A 1.5 mm steel plate holds syringe flanges, 1 to 3 mm thick, against a block on a laboratory pump, and its middle has to be drawn in by hand and held against about 75 N. The plate has a 4.5 mm hole there and the block an M4 thread 8.5 mm deep from its face. Syringe plungers run 24 mm to each side, so one finger has to do the turning, and the moving carriage leaves a space 15 mm across and, with thumb rests up to 2.5 mm thick, 6 mm long in front of the plate; 400 a year, wiped with ethanol.

With so little length in front of the plate, the head has to be a flat disc that a fingertip can roll. It is 14 mm across and 5 mm high, and knurled. The 0.05 N m expected for tightening then takes 50 / 7 = 7 N at the rim.

The shank is 10 mm long. Over a 3 mm flange and the plate, 5.5 mm of it is still in the block. With the plate right against the block it reaches 8.5 mm, just the depth of the thread, so it does not bottom before it clamps.

A relief 3 mm across and 1.6 mm long under the head lets the thread run out. The screw is turned in one piece from 303 stainless bar, which machines freely and stands ethanol.

The model, in build123d:

```python
"""Centre screw. The head's knurl is drawn smooth."""

from build123d import *

CENTRE_D = 14
CENTRE_H = 5
CENTRE_L = 10
CHAMFER = 0.4
RELIEF = {4: (3, 1.6), 5: (3.9, 1.6), 6: (4.6, 2), 8: (6.6, 2)}
UP = (Align.CENTER, Align.CENTER, Align.MIN)


def threaded(d, length):
    return [(d, length - RELIEF[d][1]), RELIEF[d]]


CENTRE_STEPS = [*threaded(4, CENTRE_L), (CENTRE_D, CENTRE_H)]
steps = CENTRE_STEPS
start = -CENTRE_L
chamfers = CHAMFER

with BuildPart() as shaft:
    for d, length in steps:
        with Locations((0, 0, start)):
            Cylinder(d / 2, length, align=UP)
        start += length
    ends = shaft.edges().filter_by(GeomType.CIRCLE).group_by(Axis.Z)
    chamfer(ends[0] + ends[-1], chamfers)

result = shaft.part
```
